- This insert receives the air jet of a small vacuum ejector, carries away the air that the jet drags along, and slows the mixture before a silencer.
- All depths count from the end face of an aluminium manifold, along one axis:
  - 0 to 10 mm: silencer port, 8.8 mm core
  - 10 to 15 mm: seat, 8 mm H7
  - beyond 15 mm: suction chamber, 7 mm bore
  - 29 mm: mouth of the nozzle, throat 0.7 mm, fed with up to 0.6 MPa
- Air from the suction cups enters the chamber from the side, 18.5 mm deep, through a 4.2 mm hole. It must flow freely to the jet.
- The insert goes in from the end face and must seal in its seat without extra parts.
- Wanted: about 40 kPa below the room's pressure.
- 80 a year.

The jet must hit the throat squarely, so everything that guides it is cut in one chucking from brass bar, which drills cleanly at these sizes.

A collar 5 mm long fills the seat. It is 8.035 mm across, so it presses in and seals, and 0.6 mm chamfers start it straight. They also narrow its front face to 6.8 mm, too little to stop squarely on the step down to the 7 mm chamber. So it is pressed in with an 8.5 mm punch whose shoulder, 10 mm from the tip, stops on the manifold's end face. This sets the collar's depth, and with it the neck's distance from the nozzle. From the collar a 4 mm neck runs forward to 28 mm deep, 1 mm short of the nozzle. In the 7 mm chamber the neck leaves a gap of 1.5 mm all round, so air from the side hole can reach the jet.

A 90° funnel, 3 mm wide at its mouth, gathers jet and drawn air into a 1.4 mm throat. That is four times the nozzle's area, which leaves room for the drawn air.

Behind the throat the bore widens in steps of 1.8, 2.4 and 3 mm to slow the flow. A long slender cone would do this more smoothly but needs a special reamer. Three stock drills are enough for 80 a year. The vacuum reached has to be tested.

The part in build123d (millimetres):

```python
"""Ejector diffuser. z = 0 is the collar's outer end, 10 mm deep in the manifold; z runs deeper, towards the nozzle."""

import math
from build123d import *

UP, DOWN = (Align.CENTER, Align.CENTER, Align.MIN), (Align.CENTER, Align.CENTER, Align.MAX)
ROUND = 0.3  # the chamfer on the tip of the neck
INSERT_TIGHT = 0.035
INSERT_LEAD = 0.6  # it leaves the collar's front face narrower than the 7 mm chamber, so a shouldered punch sets the depth
DIFFUSER_D, DIFFUSER_COLLAR, DIFFUSER_LENGTH, DIFFUSER_WAIST, DIFFUSER_FUNNEL = 8, 5, 18, 4, 3
DIFFUSER_THROAT, DIFFUSER_STEPS = 1.4, ((3, 3), (2.4, 6), (1.8, 10))  # steps in place of a slender cone
DRILL_POINT = 140


def disc(d, z0, z1, mode=Mode.ADD):
    with Locations((0, 0, (z0 + z1) / 2)):
        Cylinder(d / 2, abs(z1 - z0), mode=mode)


def drilled(d, depth):
    """A hole up the z axis, with its drill's point."""
    disc(d, 0, depth, Mode.SUBTRACT)
    with Locations((0, 0, depth)):
        Cone(d / 2, 0, d / 2 / math.tan(math.radians(DRILL_POINT / 2)), align=UP, mode=Mode.SUBTRACT)


def ejector_insert(d, collar, neck, length, throat, steps):
    """A collar that is pressed into its seat and a neck that stands free in the suction chamber, drilled in steps from the collar's end."""
    with BuildPart() as insert:
        disc(d + INSERT_TIGHT, 0, collar)
        chamfer(insert.edges().filter_by(GeomType.CIRCLE), INSERT_LEAD)
        disc(neck, collar, length)
        chamfer(insert.edges().group_by(Axis.Z)[-1], ROUND)
        Hole(throat / 2)
        for step in steps:
            drilled(*step)
    return insert.part


with BuildPart() as diffuser:
    add(ejector_insert(DIFFUSER_D, DIFFUSER_COLLAR, DIFFUSER_WAIST, DIFFUSER_LENGTH, DIFFUSER_THROAT, DIFFUSER_STEPS))
    with Locations((0, 0, DIFFUSER_LENGTH)):
        Cone(0, DIFFUSER_FUNNEL / 2, DIFFUSER_FUNNEL / 2, align=DOWN, mode=Mode.SUBTRACT)

result = diffuser.part
```
